A threaded ring clamps a burette's glass cylinder into its seat. If the ring dragged the glass round as it is tightened, the tube fitted on top would twist. This washer lies between ring and glass and stops that.

1. Below it: a soft washer, 28 mm outside and 21 mm bore, on the glass flange.
2. Above it: the ring's flat pressing face, 22 to 27 mm across.
3. Through it: the 20 mm glass body.
4. Round it: the seat, with a 28.5 mm recess and a 36 mm outside. Its wall has two opposite slots, 6 mm wide and 3 mm deep from the top. The soft washer's top is 1 mm above the slot floors.
5. It must stay below the seat's top edge.
6. Torque from the ring: up to 1.5 N m.
7. Titrant may drip on it.

Yearly need: 1,000.

The seat already has slots, so the washer needs only two tabs to be keyed. It is a flat ring of 28 mm outside and 21 mm bore, with opposite tabs 5.6 mm wide that reach 36 mm across. That leaves 0.2 mm between each side of a tab and its slot, and ends flush with the seat's outside.

If all 1.5 N m came through, each tab would push on its slot with 1.5 / (2 x 0.016 m) = 47 N, which sheet steel takes easily. The 1.5 mm thickness leaves 0.5 mm to the seat's top edge and spreads the ring's pressure evenly over the soft washer.

The tabs' outer corners are rounded to 1 mm, so they don't scratch fingers. The inside corners, at the roots, are rounded to only 0.2 mm. A 1 mm radius there would clear the sharp corners where the slots meet the recess by only 0.01 mm, and the washer could bind instead of dropping in; 0.2 mm leaves the tabs their full 0.2 mm of play. Bending at the tab's root is only about 20 MPa, so the small radius won't start a crack. Stainless 304 stands drips that are soon wiped off. A laser cuts the whole outline from sheet, with no bends and no tooling.

CAD program (build123d, mm):

```python
"""Tab washer. Keyed in the seat, so that the lock ring can't turn the cylinder"""

from build123d import *

CUT = Mode.SUBTRACT
SHEET = 1.5
TAB_SLOT = (6, 3)
WASHER = (28, 21, 1.5)
TABS = (36, TAB_SLOT[0] - 0.4)


def tab_washer_plan():
    with BuildSketch() as plan:
        Circle(WASHER[0] / 2)
        Rectangle(*TABS)
        fillet(plan.vertices().filter_by(lambda v: abs(v.Y) > 1 and abs(v.X) < 15), 0.2)  # roots: clear of the slots' sharp corners
        fillet(plan.vertices().filter_by(lambda v: abs(v.X) > 15), 1)
        Circle(WASHER[1] / 2, mode=CUT)
    return plan.sketch


with BuildPart() as washer:
    extrude(tab_washer_plan(), SHEET)

result = washer.part
```
